A fork on each end of the stamp's printing plate slides along a fixed pin, and this turns the plate over. Two pins per stamp, 24,000 a year.

Measured inward from the inner face of the side plate: a loose spacer washer, 8 × 4.3 × 1.6 mm, lies against the plate; then comes the fork, 1.2 mm thick with a 4.2 mm slot, which wants about half a millimetre of side play and must not slip off. The side plate is 1.5 mm thick, with a 2.6 mm hole countersunk at 90° to 4.4 mm outside. The yoke slides 1 mm outside it, so nothing should stand out there.

A 4 mm axle passes with its centre 6.9 mm away. At worst the fork pushes sideways with 82 N, up to 2.8 mm from the plate.

This is a shoulder rivet, cold-headed from C10C wire and nickel-plated.

The shoulder is 4 mm in diameter, for 0.2 mm of play in the fork. It is 3.4 mm long: 1.6 mm of spacer, 1.2 mm of fork and 0.6 mm of side play. A flat head, 6.5 × 1.2 mm, overlaps the slot by more than 1 mm each side and keeps the fork on. Its rim passes the axle with 6.9 − 2 − 3.25 = 1.65 mm to spare.

The 2.5 mm tenon is upset until it fills hole and countersink, flush with the outer face, so the yoke passes freely. At the plate's inner face the filled 2.6 mm section sees 82 × 2.8/1.73 = 133 MPa, which headed low-carbon steel carries.

The model, in FreeCAD:

```python
"""Guide pin. Its tenon is upset until it fills hole and countersink, flush with the side plate's outer face."""

import FreeCAD as App
import Part
from FreeCAD import Vector

RIVET_PLAY = 0.1
FRAME_T = 1.5
PIN_L = 3.4
PIN_HEAD = (6.5, 1.2)
PIN_D, TENON_D, SINK_D = 4, 2.5, 4.4  # shoulder, tenon and countersink

head_d, head_h = PIN_HEAD
r = (TENON_D + RIVET_PLAY) / 2
sink_h = SINK_D / 2 - r

sink = Part.makeCone(SINK_D / 2, r, sink_h, Vector(0, 0, -FRAME_T))
tenon = Part.makeCylinder(r, FRAME_T - sink_h, Vector(0, 0, sink_h - FRAME_T))
shoulder = Part.makeCylinder(PIN_D / 2, PIN_L)

# a flat head with a rounded edge
head = Part.makeCylinder(head_d / 2, head_h, Vector(0, 0, PIN_L))
rim = [e for e in head.Edges if e.BoundBox.ZMin > PIN_L + head_h / 2]
head = head.makeFillet(0.6 * head_h, rim)

result = sink.multiFuse([tenon, shoulder, head]).removeSplitter()
Part.show(result)
```
